In a servo's gear train, this pinion takes the torque of a 0.9 mm thick wheel fixed round its lower end and drives a 47-tooth wheel of module 0.3, 1.7 mm thick, whose axis is 9 mm away and whose lower face is 1.25 mm above the pinion's lower end. The ratio is to be 47:11. It runs greased on a 2 mm hardened pin, at up to about 4,000 rpm, and carries 0.06 N m when the servo stalls. Another gear on the same pin begins 3.3 mm above the lower end. Our hobs cannot stop at a shoulder, and 50,000 pinions are needed a year.

Eleven teeth of module 0.3 leave little metal round a 2 mm pin. Unshifted, the root would be 2.55 mm across and the rim 0.26 mm over the 2.03 mm bore. A profile shift of 0.65 lifts the root to 2.94 mm and the rim to about 0.45 mm, and also thickens the tooth roots. The tips are topped to 4.21 mm.

The blank is turned and reamed, and the teeth are hobbed from end to end, so the hob runs out freely. Over the lowest 0.9 mm they are then ground down to 3.7 mm. This stub is pressed into a toothed hole in the wheel, where the flanks carry the torque and the step above sets the height.

The steel is 16MnCr5, carbonitrided, for wear on both the teeth and the bore. The pinion is 3.25 mm long, which leaves 0.05 mm to the gear above.

CAD program (build123d, mm):

```python
"""First pinion."""

import math
from typing import NamedTuple
from build123d import *

FIT = 0.05  # half of it is added to the tooth outline's diameter, so that the blank sets the tips
DECK_FLOOR_Z = 20


class Teeth(NamedTuple):
    """Involute spur teeth, 20 degrees; each is thinned by the backlash, topped is taken off their outside diameter,
    and moulded ones have a full round root of the height root_round."""
    module: float
    count: int
    shift: float
    backlash: float = 0.02
    topped: float = 0.0
    root_round: float = 0.0

    @property
    def tip_d(self):
        return self.module * (self.count + 2 + 2 * self.shift) - self.topped

    @property
    def root_d(self):
        return self.module * (self.count - 2.5 + 2 * self.shift)


PRESSURE_ANGLE = 20
FIRST_PINION = Teeth(0.3, 11, 0.65, topped=0.08)
FIRST_WHEEL_T = 0.9
SECOND_WHEEL_T = 1.7
WHEEL_GAP = 0.35
THRUST_GAP = 0.05
PINION_BORE_D = 2.03
BUSH_L = 1.8
CENTRE_BUSH_Z = DECK_FLOOR_Z
FIRST_Z = CENTRE_BUSH_Z + BUSH_L + THRUST_GAP
SECOND_Z = FIRST_Z + FIRST_WHEEL_T + WHEEL_GAP
THIRD_Z = SECOND_Z + SECOND_WHEEL_T + WHEEL_GAP
FIRST_PINION_L = THIRD_Z - THRUST_GAP - FIRST_Z
FIRST_STUB_D = 3.7
LEAD_IN = 0.3
SMALL_LEAD_IN = 0.15


def polar(r, angle):
    return r * math.cos(angle), r * math.sin(angle)


def flank(teeth, tip_d=None, thinner=0.0):
    """Radius and half angle of one tooth, from its root to its tip."""
    pressure = math.radians(PRESSURE_ANGLE)
    base, root, tip = teeth.module * teeth.count * math.cos(pressure) / 2, teeth.root_d / 2 + teeth.root_round, (tip_d or teeth.tip_d) / 2
    at_pitch = (math.pi / 2 + 2 * teeth.shift * math.tan(pressure) - (teeth.backlash + thinner) / teeth.module) / teeth.count
    start = max(base, root)
    radii = [root] * (root < base) + [start + (tip - start) * k / 4 for k in range(5)]
    rolls = [math.acos(min(base / r, 1)) for r in radii]
    return [(r, at_pitch + math.tan(pressure) - pressure - math.tan(a) + a) for r, a in zip(radii, rolls)]


def tooth_form(teeth, tip_d=None, thinner=0.0):
    """The outline of a gear, with a tooth on +X."""
    rows, pitch = flank(teeth, tip_d, thinner), 2 * math.pi / teeth.count
    (root, root_half), (tip, tip_half) = rows[0], rows[-1]
    with BuildSketch() as form:
        with BuildLine():
            for middle in (k * pitch for k in range(teeth.count)):
                for side in (-1, 1):
                    points = [polar(r, middle + side * half) for r, half in rows]
                    Spline(points[-5:])
                    if len(points) > 5:
                        Line(points[:2])
                ThreePointArc(polar(tip, middle - tip_half), polar(tip, middle), polar(tip, middle + tip_half))
                ThreePointArc(polar(root, middle + root_half), polar(teeth.root_d / 2, middle + pitch / 2), polar(root, middle + pitch - root_half))
        make_face()
    return form.sketch


def pinion_profile(teeth, length, stub_d=None, stub_l=0.0, stock=0.0):
    """Radius and depth of a pinion's blank, from the end that has the stub: there its teeth are topped, to be pressed into a wheel."""
    tip, edge = teeth.tip_d / 2, SMALL_LEAD_IN
    start = [(tip - edge, 0), (tip, edge)]
    if stub_d:
        start = [(stub_d / 2 - LEAD_IN, 0), (stub_d / 2 + stock, LEAD_IN + stock), (stub_d / 2 + stock, stub_l), (tip, stub_l)]
    return [*start, (tip, length - edge), (tip - edge, length)]


teeth = FIRST_PINION
length = FIRST_PINION_L
bore_d = PINION_BORE_D
stub_d = FIRST_STUB_D
stub_l = FIRST_WHEEL_T

with BuildPart() as part:
    with BuildSketch(Plane.XZ):
        Polygon((bore_d / 2 + SMALL_LEAD_IN, 0), *pinion_profile(teeth, length, stub_d, stub_l), (bore_d / 2 + SMALL_LEAD_IN, length),
                (bore_d / 2, length - SMALL_LEAD_IN), (bore_d / 2, SMALL_LEAD_IN), align=None)
    revolve(axis=Axis.Z)
    extrude(tooth_form(teeth, teeth.tip_d + FIT / 2), amount=length, dir=(0, 0, 1), mode=Mode.INTERSECT)

result = part.part
```
